Please design the holder for one radio module while a machine drives its screws. Four stand side by side at 52 mm pitch, which makes 800 a year.

The module is 101.7 x 43.7 x 25 mm with 6 mm corner radii. A 6 mm lead with a bare end leaves the middle of its front short side, 7 mm above the underside. It is put in and taken out by hand from above, and pushed toward the rear.

Datum: the middle of the holder's place on the flat plate below, with x toward the rear. The plate offers M4 threads at x -30 and 35 on the centre line. There is room from x -62 to 65. Nothing may rise above 31 mm, because the screwdriver's jaws pass there.

The driver presses with 50 N and twists with 1 N m. The module's shell is plastic and must not be marked.

A pocket that fits the shell holds it without any clamp. It measures 102 x 44 mm with 5.5 mm corners, so the module has 0.3 mm of play in length and in width. The 1 N m of twist becomes about 10 N over the module's length.

Phenolic laminate won't mark plastic and mills well; the nest is cut from above and below. It is 51.6 mm wide, which leaves 0.4 mm between neighbours and 3.8 mm side walls.

The floor is 4 mm thick, enough to sink two M4 countersunk heads below the module. The rim stops at 23 mm, so 6 mm of module stands out to grip. The front corners are cut away by flutes of 6 mm radius. At the rear a stop 40 mm wide rises to 30 mm and takes the push.

The lead passes through a slot 10 mm wide in the front wall, open from 5 mm up through the rim; the top 3 mm are 14 mm wide, to lead it in. With a window closed above, the module couldn't be put in, because the lead would land on the bar over it. Threading the bare end through first wouldn't help, because the 6 mm lead would still have to pass between shell and wall, where there is 0.3 mm at most.

The part in FreeCAD (millimetres):

```python
"""Nest."""

import FreeCAD as App
import Part
from FreeCAD import Vector


def grid(xs, ys):
    return [(x, y) for x in xs for y in ys]


CLEARANCE = {3: 3.4, 4: 4.5, 5: 5.5, 6: 6.6}
NEST_L = 120
NEST_PITCH = 52
NEST_H = 23
NEST_BACK_H = 30
NEST_FLOOR = 4
NEST_WALL, NEST_SLOT_W, NEST_SLOT_Z = 10, 10, 5
NEST_SCREWS = grid((-30, 35), [0])


def block(xs, ys, zs, radius=0):
    """A pad or pocket between limits; a single number is a width about the origin. Its upright edges may be rounded."""
    spans = [sorted(s) if isinstance(s, tuple) else (-s / 2, s / 2) for s in (xs, ys, zs)]
    box = Part.makeBox(*(b - a for a, b in spans), Vector(*(a for a, _ in spans)))
    if radius:
        upright = [e for e in box.Edges if abs(e.Vertexes[0].Z - e.Vertexes[1].Z) > 1e-6]
        box = box.makeFillet(radius, upright)
    return box


def countersunk(seat, m, depth):
    """For an ISO 10642 head of 2.24 d."""
    r = CLEARANCE[m] / 2
    head = 1.12 * m - r
    cone = Part.makeCone(r, 1.12 * m, head, seat - Vector(0, 0, head))
    shank = Part.makeCylinder(r, depth - head, seat - Vector(0, 0, depth))
    return cone.fuse(shank)


half, width = NEST_L / 2, NEST_PITCH - 0.4
nest = block(NEST_L, width, (0, NEST_H))
nest = nest.fuse(block((half - 8, half), 40, (NEST_H, NEST_BACK_H))).removeSplitter()  # back stop
nest = nest.cut(block((NEST_WALL - half, half - 8), 44, (NEST_FLOOR, NEST_H), radius=5.5))
for y in (-width / 2, width / 2):
    nest = nest.cut(Part.makeCylinder(6, 2 * NEST_H, Vector(-half, y, -NEST_H)))  # finger flutes
nest = nest.cut(block((-half, NEST_WALL - half), 14, (NEST_H - 3, NEST_H)))
nest = nest.cut(block((-half, NEST_WALL - half), NEST_SLOT_W, (NEST_SLOT_Z, NEST_H)))  # slot for the work's lead, open above so that the lead goes in with the work
for x, y in NEST_SCREWS:
    nest = nest.cut(countersunk(Vector(x, y, NEST_FLOOR), 4, NEST_FLOOR))

result = nest.removeSplitter()
Part.show(result)
```
